Two folding blades need a carrier on top of a drone's motor. The motor's flat top is the datum. From its centre stands a shaft head, 16 mm across and 2 mm high, and round it are four M3 threads on a 24 mm circle.

The blades pivot on upright M5 bolts, 35 mm either side of the centre. Each blade's eye is 34 mm wide and 6.6 mm thick, with a 0.5 mm washer above and below, and turns on a 12 mm bush 7.9 mm long. A flat 3 mm cap, screwed down with the same M3 and M5 screws, closes the top and clamps the bushes. A wave spring, 13 x 18 mm and 2.1 mm high when fitted, pushes each eye up against the cap; leave 0.3 mm under the lower washer. The blade's shank is 33.6 mm wide and should swing a little over 90 degrees both ways, then stop.

At 4,400 rpm each blade pulls outward with 2.9 kN. Spray and dust are constant. Yearly need: 8,000.

The bushes fix the height. The ears are 5 mm thick and the centre block rises 7.9 mm above them, so the cap lands on block and bushes together. The M5 threads go right through the ears.

Each ear has a ring groove 1.8 mm deep. With the spring 2.1 mm high, that gives the 0.3 mm under the washer. Bolt and bush tie ear and cap together, so they share the 2.9 kN. By levers the ear takes 5.3 / 11.9 of it, 1.3 kN, or 15 MPa on the 84 mm² left at the bolt.

The block is 35 mm long, which clears the eyes by 0.5 mm, and 33 mm wide, so the shanks meet its corners at about 92 degrees. A 16 mm bore centres the hub on the shaft's head.

It is milled from flat bar, because grooves, block and bore then share one setting, and anodised against spray.

The model, in CadQuery:

```python
"""Hub. The motor's flat top lies at z = 52."""

import cadquery as cq

CLEAR = {3: 3.4, 4: 4.5, 5: 5.5}
LEAD_IN = 0.5
BELL_TOP = 52
SHAFT_HEAD_D = 16
HUB_PCD = 24
HUB_T = 5
HUB_BOSS = 35
HUB_W = 33
HUB_EDGE = 1.5
HUB_EAR = 12
PIVOT_R = 35
ROOT_T = 6.6
SHIM_T = 0.5
WAVE_BORE, WAVE_D, WAVE_H, ROOT_PLAY = 13, 18, 2.1, 0.3  # a wave spring in a groove presses each blade up against the cap
WAVE_FOOT = BELL_TOP + HUB_T + ROOT_PLAY - WAVE_H
BUSH_L = ROOT_PLAY + ROOT_T + 2 * SHIM_T
HUB_TOP = BELL_TOP + HUB_T + BUSH_L
PIVOTS = [(PIVOT_R, 0), (-PIVOT_R, 0)]


def boss(height):
    return (
        cq.Workplane("XY", origin=(0, 0, BELL_TOP))
        .rect(HUB_BOSS, HUB_W)
        .extrude(height)
        .edges("|Z")
        .fillet(HUB_EDGE)
    )


def is_ear_root(edge):
    c = edge.Center()
    return abs(abs(c.x) - HUB_BOSS / 2) < 0.01 and abs(abs(c.y) - HUB_EAR) < 0.01


plate = (
    cq.Workplane("XY", origin=(0, 0, BELL_TOP))
    .slot2D(2 * PIVOT_R + 2 * HUB_EAR, 2 * HUB_EAR)
    .extrude(HUB_T)
    .union(boss(HUB_T))
    .edges("|Z")
    .filter(is_ear_root)
    .fillet(2.6)
)

wave_grooves = (
    cq.Workplane("XY", origin=(0, 0, WAVE_FOOT))
    .pushPoints(PIVOTS)
    .circle(WAVE_D / 2 + 0.3)
    .circle(WAVE_BORE / 2 - 0.3)
    .extrude(WAVE_H)
)

hub = plate.union(boss(HUB_TOP - BELL_TOP)).cut(wave_grooves)

# pilots on the shaft's head
hub = (
    hub.faces(">Z")
    .workplane(origin=(0, 0, HUB_TOP))
    .hole(SHAFT_HEAD_D)
    .edges(cq.selectors.NearestToPointSelector((0, 0, BELL_TOP)))
    .chamfer(LEAD_IN)
)

# screws into the motor, and M5 threads through the ears
hub = (
    hub.faces(">Z")
    .workplane(origin=(0, 0, HUB_TOP))
    .polarArray(HUB_PCD / 2, 45, 360, 4)
    .hole(CLEAR[3])
    .faces(">Z")
    .workplane(origin=(0, 0, HUB_TOP))
    .pushPoints(PIVOTS)
    .hole(5)
)

result = hub
```
